A welding robot needs solid end stops at two places, and one piece should serve both; 1,200 are needed a year. Measured from the pocket floor, the turret offers a pocket 27.1 × 48.1 mm and 5 mm deep, a 40 mm rubber buffer that strikes centred 30 mm up, and another casting's face 52 mm up that must not be touched. The lower arm offers a pocket 27.1 × 42.1 mm with 4 mm corners, also 5 mm deep, and there a stop without a buffer is wanted against an aluminium rib that begins 41 mm up. Each pocket has two M8 threads 24 mm apart along its length. The push comes across the 27 mm width: 6.5 kN from the buffer, 7.2 kN from the rib.

The smaller pocket fixes the plan: 27 × 42 mm with 4 mm corners, 0.1 mm under the pocket, so its flanks take the side force. The two screws hold it against tipping: 7.2 kN × 42.5 mm over 13.5 mm is 23 kN, or about 11 kN each.

Height is the real choice. At 49 mm the block overlaps the rib by 8 mm and still clears the casting above the turret's pocket by 3 mm.

The rib's 7.2 kN acts about 40 mm above the pocket's mouth. On the section there, less its rounded corners and its two 9 mm holes, that is 288 N m over 4,890 mm³, or 59 MPa. C45 carries this easily and stands repeated blows on a flank without a buffer.

The block is milled from bar. The M8 heads sit in counterbores 14 mm wide and 9 mm deep, 1 mm below the end face, so nothing that passes can strike them.

The part in CadQuery (millimetres):

```python
"""Stop block."""

import cadquery as cq

STOP_W, STOP_L, STOP_H, STOP_PITCH, STOP_SINK = 27, 42, 49, 24, 9  # width, length, height, distance between the screws, depth of the counterbores
CLEARANCE = {3: 3.4, 4: 4.5, 5: 5.5, 6: 6.6, 8: 9, 10: 11}

STOP_SCREWS = [(0, -STOP_PITCH / 2), (0, STOP_PITCH / 2)]

block = (
    cq.Workplane("XY")
    .box(STOP_W, STOP_L, STOP_H, centered=(True, True, False))
    .edges("|Z")
    .fillet(4)
    .faces(">Z")
    .workplane(origin=(0, 0, STOP_H))
    .pushPoints(STOP_SCREWS)
    .cboreHole(CLEARANCE[8], 14, STOP_SINK)
)

result = block
```
